Two motor leads hang in a moving loop under a carrier's steering unit. This part holds the loop's fixed end. Datum: x and y from the steering axis, z from the mount plate's underside.

- Mount plate above: M5 threads at (190, 34) and (232, 34).
- Leads run along y. The 12 mm lead is at x 228 and the 7 mm lead at x 196, both at z −30. The loop lies on the −y side and must be held at y 10.
- Each lead has an M20 × 1.5 cable gland with 9 mm of thread and a 6 mm nut, 30 mm over its corners.
- Room: x 170 to 246, nothing below z −60.
- Pull from a snagged loop: 100 N.
- Splash from a wet floor.
- 40 a year.

The glands' threads set the thickness: 9 mm less a 6 mm nut leaves 3 mm of wall. So the bracket is one angle of 3 mm S235, laser-cut, folded once and zinc-plated against the splash.

The foot lies under the mount plate from y 10 to 44, with two 5.5 mm holes. The wall hangs 48 mm down with its face at y 10, where the loop has to end. It carries two 20.5 mm holes at z −30, so the nuts stay well below the bend. At 32 mm apart, the nuts pass each other by 2 mm even corner to corner.

The bracket is 66 mm wide, from x 178 to 244, and about 6 mm of metal stays outside the outer hole. A 100 N pull on a 30 mm lever is 3 Nm. Over the full width at the bend that gives about 30 MPa, so no rib is needed.

The model, in CadQuery:

```python
"""Gland bracket. Hangs under the mount plate at z = 0; its glands hold the fixed end of the traction leads' loop."""

import cadquery as cq

RING_Z = 226
RING_H = 22
RING_RECESS = 3
MOUNT_Z = RING_Z + RING_H - RING_RECESS
LOOP_Z, LOOP_X = 215, {"motor": (126, 228), "feedback": (148, 196)}  # the traction leads' loop under the mount plate: at the terminal box and at the gland
GLAND_Y, GLAND_T, GLAND_X, GLAND_FOOT, GLAND_LEG, GLAND_SCREWS = 10, 3, (178, 244), 34, 48, [(190, 34), (232, 34)]
PASS = {3: 3.4, 4: 4.5, 5: 5.5, 6: 6.6, 8: 9, 10: 11}

wall = GLAND_Y + GLAND_T
middle = sum(GLAND_X) / 2

part = (
    cq.Workplane("YZ", origin=(GLAND_X[0], 0, 0))
    .polyline([
        (GLAND_Y, 0),
        (GLAND_Y + GLAND_FOOT, 0),
        (GLAND_Y + GLAND_FOOT, -GLAND_T),
        (wall, -GLAND_T),
        (wall, -GLAND_LEG),
        (GLAND_Y, -GLAND_LEG),
    ])
    .close()
    .extrude(GLAND_X[1] - GLAND_X[0])
)

# a square bend of inside radius GLAND_T
part = part.edges(cq.selectors.NearestToPointSelector((middle, wall, -GLAND_T))).fillet(GLAND_T)
part = part.edges(cq.selectors.NearestToPointSelector((middle, GLAND_Y, 0))).fillet(2 * GLAND_T)

screws = cq.Workplane("XY").pushPoints(GLAND_SCREWS).circle(PASS[5] / 2).extrude(-GLAND_T)
glands = (
    cq.Workplane("XZ", origin=(0, wall, 0))
    .pushPoints([(x, LOOP_Z - MOUNT_Z) for _, x in LOOP_X.values()])
    .circle(10.25)
    .extrude(GLAND_T)
)

result = part.cut(screws).cut(glands)
```
